Design the front frame of a small camera pod. It closes the pod round a lens that the user can tilt, and guards the lens's sides in a crash.

The pod's front seat leans back, so that its normal points 20.4° above level. Take the seat's centre as datum, in mm. The camera's cross axis lies 9.95 behind the seat and 1.0 above the centre. The lens is 10 across, and its tip is 13 from that axis. It tilts from level to 30° up. The frame must not touch it or stand ahead of the middle of the glass at any tilt.

The pod has two pilot holes for 2.2 tapping screws, 7.5 to each side and 1.0 above the centre. Stay within 21 wide and 20 high, the size of the pod's front. Outdoor use; 200 a year.

Relative to the seat's normal, the lens swings from 20.4° down to 9.6° up. Its edge then reaches about 8.2 mm below and above the centre. A round-ended window 17 mm high and 10.6 mm wide clears it by 0.3 mm.

The frame is 1.9 mm thick, so its face lies 11.85 mm ahead of the tilt axis. With the camera level, the lens tip is only 13 × cos 20.4° = 12.18 mm ahead. The middle of the glass thus clears the face by 0.3 mm. A frame 2.2 mm thick would leave less than 0.05 mm, and sintering varies by about 0.2 mm, so some frames would stand ahead of the glass.

The outside is 19.6 mm square with 5 mm corners. Two 2.4 mm holes take the screws, and 1 mm of material remains between each hole and the window. That thin web wants a tough plastic, so I choose sintered PA12. The window's front edge is chamfered 0.3 mm.

CAD program (OpenSCAD, mm):

```openscad
// Lens bezel.

$fn = 96;
eps = 0.01;

M2_CLEAR = 2.4;
BEZEL_W = 19.6;
BEZEL_H = 19.6;
BEZEL_T = 1.9;  // thin enough to stay behind the middle of the glass when the camera is level
BEZEL_R = 5;
BEZEL_SCREW_Y = 7.5;
BEZEL_SCREW_UP = 1;
BEZEL_WINDOW = [17, 10.6];  // the lens stands in it at every tilt, and so it is taller than on a craft with one tilt
BEZEL_FLARE = 0.3;
BEZEL_SCREWS = [[BEZEL_SCREW_Y, BEZEL_SCREW_UP], [-BEZEL_SCREW_Y, BEZEL_SCREW_UP]];
BEZEL_FILLET = 0.4;

// Round post with its top edge filleted
module corner() {
    rotate_extrude()
        polygon(concat(
            [[0, 0], [BEZEL_R, 0]],
            [for (a = [0 : 7.5 : 90])
                [BEZEL_R - BEZEL_FILLET + BEZEL_FILLET * cos(a),
                 BEZEL_T - BEZEL_FILLET + BEZEL_FILLET * sin(a)]],
            [[0, BEZEL_T]]
        ));
}

module plate() {
    hull()
        for (x = [-1, 1], y = [-1, 1])
            translate([x * (BEZEL_W / 2 - BEZEL_R), y * (BEZEL_H / 2 - BEZEL_R), 0])
                corner();
}

// Upright slot, from radius r1 at the bottom to r2 at the top
module slot(h, r1, r2) {
    hull()
        for (y = [-1, 1])
            translate([0, y * (BEZEL_WINDOW[0] - BEZEL_WINDOW[1]) / 2, 0])
                cylinder(h = h, r1 = r1, r2 = r2);
}

module window() {
    r = BEZEL_WINDOW[1] / 2;
    translate([0, 0, -eps])
        slot(BEZEL_T + 2 * eps, r, r);
    // flare towards the top
    translate([0, 0, BEZEL_T - BEZEL_FLARE])
        slot(BEZEL_FLARE + eps, r, r + BEZEL_FLARE + eps);
}

difference() {
    plate();
    window();
    for (p = BEZEL_SCREWS)
        translate([p[0], p[1], -eps])
            cylinder(h = BEZEL_T + 2 * eps, r = M2_CLEAR / 2);
}
```
